Two short shafts carry the last axis's drive round the bend of a robot's wrist. Both are alike. Take the inner face of the first bearing as zero, with positive distances toward the spur gear.

- Bearings: taper rollers 20 x 42 x 15, back to back, at 0 to 15 mm and 53 to 68 mm. Their housing has a 36 mm bore between them.
- Mitre gear: a 20 mm bore with a 6 mm keyway, from -31 to 0 mm, including a 0.5 mm shim.
- Spur gear: the same bore and keyway, from 68 to 98 mm.
- Torque: 45 N m at peak, reversing. The mitre teeth add 2.1 kN across the shaft, 29 mm outside the first bearing.
- Bearing play must be adjustable to between 0 and 0.05 mm, and clamping the gears must not squeeze the rollers.
- 400 a year, for 200 robots.

Bearings and gears all have 20 mm bores, so only the middle of the shaft is free. It has a collar of 25 mm, which stands behind both inner rings. The collar is 37.5 mm long in a gap of 38, and a shim fills the rest. The shim sets the bearing play. It may be 25 mm outside at most, like the collar: the stock ring of 28 mm can rub on the bearing's cage. The shim's designer is asked for rings of 20 x 24.5 mm, cut down from stock ones, which stay within 25 mm even if they lie off centre. When the end screws pull the gears inward, the force passes through rings, shim and collar, and not through the rollers.

Each end stops 0.6 mm short of its gear's face, so that a washer on an M6 screw bears on the gear. Each end has a keyseat for a 6 x 6 x 28 key. At 45 N m the key presses on its hub with about 82 MPa. The spur gear's keyseat runs out through the shaft's end. A closed one would stop 0.7 mm from it, and the chamfer would leave a lip of only 0.2 mm at the surface, which would break or burr. The washer keeps the key in.

The hardest-worked place is the end of the mitre gear's keyseat. Counting only the 16.5 mm left under it, bending reaches about 130 MPa, and it alternates as the shaft turns. That calls for quenched and tempered 42CrMo4, turned, with ground seats. A wheel can't grind into a sharp corner, and any radius left beside the collar would lift the shim. So each seat has an undercut there, 2 mm wide and 0.2 mm deep. The shim can drop into its undercut and meet the turning tool's own radius, 0.2 mm at most, so its designer is also asked to chamfer its bore by 0.3 mm on the collar's side. The undercuts leave 19.6 mm, where bending stays below 100 MPa.

The part in CadQuery (millimetres):

```python
"""Cross shaft. z runs from its end in the mitre gear toward the spur gear; the brief's zero, at the first bearing, is z = 30.4."""

import cadquery as cq

EDGE = 0.5  # chamfer of turned corners
JOURNAL = 0.01  # under and round a pressed bearing ring (k5, M7); a ring that slides in sits at size (h5, H7)

BEARING_BORE, BEARING_WIDTH = 20, 15  # 32004
SIDE_GEAR_END = 30
HOLDER_TIP = -50  # where the bearings' housing begins: 50 from the mitre gears' apex
PLAY_SHIM = 0.5  # between collar and bearing, clear of the bearing's cage
MITRE_FRONT = 19  # from the apex to the front of the mitre gear's bore
KEY_WIDTH, KEY_LENGTH, KEY_DEPTH = 6, 28, 3.5  # DIN 6885 A; its depth in the shaft
NOSE_SHORT = 0.6
SCREW_D, SCREW_PITCH, SCREW_LENGTH = 6, 1, 16
NOSE_LENGTH = -HOLDER_TIP - MITRE_FRONT - NOSE_SHORT

HOLDER_LENGTH = 68
CROSS_SPAN = HOLDER_LENGTH - 2 * BEARING_WIDTH
RUN_OUT = 10  # how much longer than its key the spur gear's keyseat is cut, out through the shaft's end
UNDERCUT = (2, 0.2)  # width and depth, in each seat beside the collar: the grinding wheel runs out there
COLLAR_D = 25
COLLAR_START = NOSE_LENGTH + BEARING_WIDTH
COLLAR_END = COLLAR_START + CROSS_SPAN - PLAY_SHIM
LENGTH = COLLAR_END + PLAY_SHIM + BEARING_WIDTH + SIDE_GEAR_END - NOSE_SHORT


def keyseat(d, middle, length):
    """A keyseat on the +x side of a shaft along z, open where it passes the shaft's end."""
    return (
        cq.Workplane("YZ", origin=(d / 2 - KEY_DEPTH, 0, 0))
        .center(0, middle)
        .slot2D(length, KEY_WIDTH, 90)
        .extrude(KEY_DEPTH + 1)
    )


seat_r = (BEARING_BORE + JOURNAL) / 2
undercut_r = BEARING_BORE / 2 - UNDERCUT[1]
collar_r = COLLAR_D / 2

result = (
    cq.Workplane("XZ")
    .polyline([
        (0, 0),
        (seat_r - EDGE, 0),
        (seat_r, EDGE),
        (seat_r, COLLAR_START - UNDERCUT[0]),
        (undercut_r, COLLAR_START - UNDERCUT[0]),
        (undercut_r, COLLAR_START),
        (collar_r - EDGE, COLLAR_START),
        (collar_r, COLLAR_START + EDGE),
        (collar_r, COLLAR_END - EDGE),
        (collar_r - EDGE, COLLAR_END),
        (undercut_r, COLLAR_END),
        (undercut_r, COLLAR_END + UNDERCUT[0]),
        (seat_r, COLLAR_END + UNDERCUT[0]),
        (seat_r, LENGTH - EDGE),
        (seat_r - EDGE, LENGTH),
        (0, LENGTH),
    ])
    .close()
    .revolve(360, (0, 0, 0), (0, 1, 0))
    .cut(keyseat(BEARING_BORE, NOSE_LENGTH / 2, KEY_LENGTH))
    .cut(keyseat(BEARING_BORE, LENGTH - (SIDE_GEAR_END - NOSE_SHORT) / 2 + RUN_OUT / 2, KEY_LENGTH + RUN_OUT))
)

# tapped holes for the end washers' screws, drilled to below their threads
for end in ("<Z", ">Z"):
    result = (
        result
        .faces(end).workplane().hole(SCREW_D - SCREW_PITCH, SCREW_LENGTH + 3 * SCREW_PITCH)
        .faces(end).workplane().hole(SCREW_D, SCREW_LENGTH)
    )
```
